A cleanroom air shower stands on two sheet-metal cabinets, each 450 wide, 1000 deep and 1990 high (all sizes in mm). This upright stiffens the cabinet corner beside the door's closing edge.

- Measured from the cabinet's outer corner, the end sheet and the chamber-side sheet are each 1.2 thick. Their seam runs down the chamber side, 55 from the end face, and the post must back both edges.
- It runs from the floor to 1990. Trays at 0, 620 and 1990 are notched to its outline.
- Room: 80 from the end face, where switches begin, and 90 from the chamber face.
- The roof, estimated at 80 kg, rests on four posts: 200 N each.
- A hand may push with 200 N midway between the upper two trays. The post may give 1 mm at most, or the door's seal loses its line.
- Dry indoor air.
- 240 a year, from a contractor without press tools.

The post has to back a seam and stay straight; the roof's weight hardly matters. I use S235 box tube, 40 x 60 x 2, sawn to 1990 and powder-coated with the welded cabinet.

The 60 side lies along the chamber face. It begins behind the 1.2 end sheet and so ends 61.2 from the end face, 6 past the seam. Both sheets can be welded to it. The 40 side stays well inside the room allowed.

A push across the thin direction is the worst case. The span between the trays is 1370 and the second moment about 100,000 mm⁴, so 200 x 1370³ / (48 x 210,000 x 100,000) = 0.5 mm, half of what is allowed. Under the roof's 200 N, the 380 mm² section sees 0.5 MPa.

Nothing is screwed to this post, so it has no holes. A square saw cut at each end finishes it.

The model, in OpenSCAD:

```openscad
// Latch column. Plain door post, standing on z = 0 at the floor.
// The origin is on the post's axis: 21.2 from the cabinet's chamber face along x, and 31.2 from its end face along y

$fn = 96;

HEIGHT = 2140;
ROOF_H = 150;
CABINET_H = HEIGHT - ROOF_H;

COLUMN_W = 40;
COLUMN_D = 60;
COLUMN_WALL = 2;

eps = 0.01;

module rounded_rectangle(width, height, r) {
    offset(r = r)
        square([width - 2 * r, height - 2 * r], center = true);
}

module box_section(width, height, wall) {
    difference() {
        rounded_rectangle(width, height, 1.5 * wall);
        rounded_rectangle(width - 2 * wall, height - 2 * wall, 0.5 * wall);
    }
}

linear_extrude(height = CABINET_H)
    box_section(COLUMN_W, COLUMN_D, COLUMN_WALL);
```
